- Purpose: fix a flat sprocket, or the wall of an arm tube, to a hex shaft so that torque passes between them.
- Datum: the face where hub and plate meet, on the shaft's axis.
- Plate: 2.8 mm thick sprocket, or a tube wall of 1.5 mm. Both have a 25.4 mm centre bore and three M5 clearance holes on a 47.6 mm circle.
- Shaft: 12.7 mm hex bar as sold, not ground. Play must be taken up, since the joint reverses.
- Room: 18.6 mm of shaft beyond the datum at the tightest place; 41 mm radius inside the smallest sprocket's chain.
- Highest torque: 55 N m, at an arm joint with two hubs sharing 110 N m.
- Nine a year, all alike if possible. Dry, indoors.

One shape can serve all nine places, so I set it by the worst torque and the shortest shaft end. It is turned from 6061-T6, broached, drilled and tapped.

A 25.35 mm pilot, 2.8 mm long, centres the plate. The 57 mm flange is 7 mm thick and tapped M5 in three places. At 55 N m each screw takes 55 / (3 x 0.0238) = 770 N in shear.

A 25 mm boss brings the hub to 16 mm beyond the datum, within the 18.6 mm. Pilot, flange and boss give the hex 18.8 mm of length. If half of each flat bears, the mean pressure is 55,000 / (6 x 2.4 x 3.7 x 18.8) = 55 MPa, low for this alloy.

The bore is 12.8 mm, so it slides over unground bar. An M4 set screw through the boss presses on a flat. Tightened to 2 N m, it presses with about 2 / (0.2 x 0.004) = 2,500 N, and over half a flat that holds 2,500 x 0.0037 = 9 N m. So it takes up the play at light load only. With the screw alone the hub would rock on the shaft at 55 N m, by 0.8 degrees each way on bar of full size, and miss the need to take up play. The two hubs on the tower's middle shaft carry 250 / (4 x 2) = 31 N m and the one that relays the elbow's drive 110 / 4.5 = 24 N m, so they would rock too. The last two carry 250 / (4 x 4.5 x 2) = 7 N m, too near 9 to rely on the screw. So all nine hubs are also bonded to their shafts, with a retaining compound rated for gaps up to 0.25 mm, along all 18.8 mm of the hex. The play is 12.8 - 12.7 = 0.1 mm, which leaves 0.15 mm for bar under size. Hub and shaft are degreased first, and the screw is tightened before the compound sets. The compound fills the play, and the flats still carry the torque. A bonded hub comes off only with heat.

CAD program (CadQuery, mm):

```python
"""Hex hub."""

import math
import cadquery as cq

LEAD_IN = 0.4  # chamfer of seats and spigots
HUB_D, HUB_T, HUB_BOSS_D, HUB_BOSS, HUB_PILOT_D, HUB_CIRCLE = 57, 7, 25, 9, 25.4, 47.6  # 1.875 inch bolt circle
HUB_ANGLES = (0, 120, 240)
HUB_BORE = 12.8  # slides over hex bar as it is sold; retaining compound along the whole hex fills the play
TOOTH_T = 2.8  # ANSI No. 25H

HUB_SET = HUB_T + HUB_BOSS / 2

pilot, top, c = (HUB_PILOT_D - 0.05) / 2, HUB_T + HUB_BOSS, LEAD_IN
hub = (
    cq.Workplane("XZ")
    .polyline([
        (0, -TOOTH_T), (pilot - c, -TOOTH_T), (pilot, c - TOOTH_T), (pilot, 0),
        (HUB_D / 2, 0), (HUB_D / 2, HUB_T - c), (HUB_D / 2 - c, HUB_T),
        (HUB_BOSS_D / 2, HUB_T), (HUB_BOSS_D / 2, top - c), (HUB_BOSS_D / 2 - c, top), (0, top),
    ])
    .close()
    .revolve(360, (0, 0, 0), (0, 1, 0))
)

hex_bore = (
    cq.Workplane("XY")
    .polygon(6, HUB_BORE / math.cos(math.radians(30)))
    .extrude(2 * top, both=True)
)
hub = hub.cut(hex_bore)

# tapped M5
holes = (
    cq.Workplane("XY")
    .polarArray(HUB_CIRCLE / 2, HUB_ANGLES[0], 360, len(HUB_ANGLES))
    .circle(5 / 2)
    .extrude(2 * top, both=True)
)
hub = hub.cut(holes)

# tapped M4 onto a flat of the shaft
set_screw = (
    cq.Workplane("ZX", origin=(0, HUB_BOSS_D / 2, 0))
    .center(HUB_SET, 0)
    .circle(4 / 2)
    .extrude(-HUB_BOSS_D / 2)
)
hub = hub.cut(set_screw)

result = hub
```
